The control area of a rack console's screen needs a facing that carries the legends and tidies the punched steel beneath. It is stuck to a flat painted face running from x -138 to 101 and from y 358.5 to 387, measured from the screen's centreline and towards its hinge.

Through that face come five 8 mm buttons at y 370.5, x -85, -62, -39, -16 and 15.5, in 9.2 mm holes; a 12 mm square jack at (61.5, 369), in a 13.2 mm hole; and a small slide switch in a 6 x 3 mm opening at (75.5, 372.5). A lamp also shines out through a 7 mm hole at (-27.5, 364.9), and its light must get through. Fingers press here daily. The screen folds down with about 2 mm to spare over the keys. 2,000 a year.

A printed polycarbonate film, 0.3 mm thick, takes little of the 2 mm over the keys and stands up to fingers. It is cut with a steel-rule die, which is cheap at this volume but wants sound webs. The narrowest here is about 3.6 mm, between the jack and the front edge.

The strip is one piece, 239 x 21.5 mm, starting 0.5 mm inside the face's front edge. Round the buttons and jack it leaves 0.4 mm where the steel leaves 0.6, so the film hides the punched edge and still doesn't rub. The switch's opening matches the steel.

There is no hole for the lamp. The film is clear and simply stays unprinted there, which lets the light out and keeps the hole covered.

The part in CadQuery (millimetres):

```python
"""Control strip. x runs to the right as one faces the screen, y towards the hinge; z = 0 is the face one sees, z = FILM the one stuck to the steel."""

import cadquery as cq

FILM = 0.3
LID_END = 358.5
TONGUE_X = (-138, 101)
STRIP_END = 380.5
BUTTON_X, BUTTON_Y, BUTTON_D = (-85, -62, -39, -16, 15.5), 370.5, 8
JACK, JACK_WIDE, FIRMWARE_SWITCH = (61.5, 369), 12, (75.5, 372.5)


def patch(x0, x1, y0, y1):
    return cq.Workplane("XY").center((x0 + x1) / 2, (y0 + y1) / 2).rect(x1 - x0, y1 - y0)


def control_openings(gap):
    buttons = (
        cq.Workplane("XY")
        .pushPoints([(x, BUTTON_Y) for x in BUTTON_X])
        .circle(BUTTON_D / 2 + gap)
        .extrude(FILM)
    )
    jack = (
        cq.Workplane("XY")
        .center(*JACK)
        .rect(JACK_WIDE + 2 * gap, JACK_WIDE + 2 * gap)
        .extrude(FILM)
    )
    firmware_switch = cq.Workplane("XY").center(*FIRMWARE_SWITCH).rect(6, 3).extrude(FILM)
    return buttons.union(jack).union(firmware_switch)


strip = patch(*TONGUE_X, LID_END + 0.5, STRIP_END).extrude(FILM).cut(control_openings(0.4))

result = strip
```
